A toothed-belt pulley must be carried between two bearings and driven by a gearhead at 13 N m with frequent reversals, while the belt pulls sideways with up to 1,560 N. Measured from the pulley's middle, the pulley reaches 18 mm each way, with a 22 H7 bore and a 6 x 6 x 14 key, and two 6804 bearings (20 x 32 x 7) begin 19.5 mm out on either side. The gearhead's output is a 1:10 taper, 14 mm in diameter at 18 mm from the middle and 20 mm long toward it, with a 4 x 4 x 16 key and an M5 thread in its tip; it must come apart again for service, and 400 are needed a year.

I make the shaft hollow, so that the taper sits right under the pulley. It then swells no bearing journal, and the torque goes straight across. An M5 screw from the far end draws the taper home, with its washer in a recess 15.5 mm wide. The bore between is threaded M10, so a larger screw can push the taper out again.

The shaft is turned from C45, 53 mm long. Its pulley seat is 22.04 mm, a press fit, with a tapered tip that leads in, and a 26 mm collar stops the pulley. The outer keyway lies at the leading end, so the key sets the pulley's angle as pressing begins. The inner keyway is broached right through, on the opposite side. It leaves 1.6 mm of wall at its corners under the journals, which carry bearing load but no torque. Journals and seat are turned in one chucking to run true together.

The part in CadQuery (millimetres):

```python
"""Drive shaft. Hollow: the gearhead's taper enters at +z, and the screw that draws it home at -z."""

import cadquery as cq

LEAD_IN = 0.5
BEARINGS = {"6001": (12, 28, 8), "6804": (20, 32, 7), "6902": (15, 28, 7)}  # ISO 15: bore, outside, width
OUTPUT_KEY = (4, 16, 3, 1.2)  # DIN 6885 A: width and height, length, depth in the shaft, depth in the hub; on a taper, at its large end
PULLEY_KEY = (6, 14, 3.5, 2.8)
PULLEY_FACE = 34  # between the flanges
FLANGE_T = 1
PULLEY_W = PULLEY_FACE + 2 * FLANGE_T
POCKET_W = 39
DRIVE_JOURNAL, _, DRIVE_BEARING_W = BEARINGS["6804"]
DRIVE_SHAFT_L = POCKET_W + 2 * DRIVE_BEARING_W
DRIVE_JOURNAL_FIT = DRIVE_JOURNAL + 0.01  # k5
PULLEY_BORE, PULLEY_SEAT, PULLEY_SEAT_TIP = 22, 22.04, 21.7  # H7/s6, pressed up to the collar; the seat's tip leads in
PULLEY_KEY_Z = -10  # at the leading end, so that the key clocks the pulley as the press starts
DRIVE_COLLAR_D, DRIVE_COLLAR_T, DRIVE_SHOULDER_D = 26, 1, 23
OUTPUT_D, TAPER, TAPER_L = 14, 1 / 10, 20  # the gearhead's output, a 1:10 taper as in DIN 1448
TAPER_Z, TAPER_ROOM = PULLEY_W / 2, 2  # it grips under the pulley only, so that it swells no journal; room behind its tip
TAPER_MOUTH_D = OUTPUT_D + 0.5
JACK_D = 10  # an M10 screw in this thread pushes the taper out again
TAPER_SINK_D = 15.5
TAPER_SINK = 5
OUTPUT_TIP_D = OUTPUT_D - TAPER * TAPER_L


def hub_keyway(bore_d, key, length):
    """A keyway toward +x, right through a bore."""
    return cq.Workplane("XY").box(bore_d / 2 + key[3], key[0], 2 * length, centered=(False, True, True))


def shaft_keyway(shaft_d, key, z, side):
    """A closed keyway on the +x or -x side of a shaft."""
    floor = cq.Plane(origin=(side * (shaft_d / 2 - key[2]), 0, z), xDir=(0, 0, 1), normal=(side, 0, 0))
    return cq.Workplane(floor).slot2D(key[1], key[0]).extrude(key[0])


end, taper_end = DRIVE_SHAFT_L / 2, TAPER_Z - TAPER_L - TAPER_ROOM
profile = [  # (radius, z)
    # outside, from -z to +z
    (DRIVE_JOURNAL_FIT / 2 - LEAD_IN, -end),
    (DRIVE_JOURNAL_FIT / 2, -end + LEAD_IN),
    (DRIVE_JOURNAL_FIT / 2, -POCKET_W / 2),
    (PULLEY_SEAT_TIP / 2, -POCKET_W / 2),
    (PULLEY_SEAT / 2, -PULLEY_W / 2),
    (PULLEY_SEAT / 2, PULLEY_W / 2),
    (DRIVE_COLLAR_D / 2, PULLEY_W / 2),
    (DRIVE_COLLAR_D / 2, PULLEY_W / 2 + DRIVE_COLLAR_T),
    (DRIVE_SHOULDER_D / 2, PULLEY_W / 2 + DRIVE_COLLAR_T),
    (DRIVE_SHOULDER_D / 2, POCKET_W / 2),
    (DRIVE_JOURNAL_FIT / 2, POCKET_W / 2),
    (DRIVE_JOURNAL_FIT / 2, end - LEAD_IN),
    (DRIVE_JOURNAL_FIT / 2 - LEAD_IN, end),
    # inside, back to -z
    (TAPER_MOUTH_D / 2 + LEAD_IN, end),
    (TAPER_MOUTH_D / 2, end - LEAD_IN),
    (TAPER_MOUTH_D / 2, TAPER_Z),
    (OUTPUT_D / 2, TAPER_Z),
    ((OUTPUT_TIP_D - TAPER * TAPER_ROOM) / 2, taper_end),
    (JACK_D / 2, taper_end),  # M10
    (JACK_D / 2, -end + TAPER_SINK),
    (TAPER_SINK_D / 2, -end + TAPER_SINK),
    (TAPER_SINK_D / 2, -end + LEAD_IN),
    (TAPER_SINK_D / 2 + LEAD_IN, -end),
]

result = (
    cq.Workplane("XZ")
    .polyline(profile)
    .close()
    .revolve(360, (0, 0, 0), (0, 1, 0))
    .cut(hub_keyway(OUTPUT_D, OUTPUT_KEY, DRIVE_SHAFT_L))
    .cut(shaft_keyway(PULLEY_BORE, PULLEY_KEY, PULLEY_KEY_Z, -1))
)
```
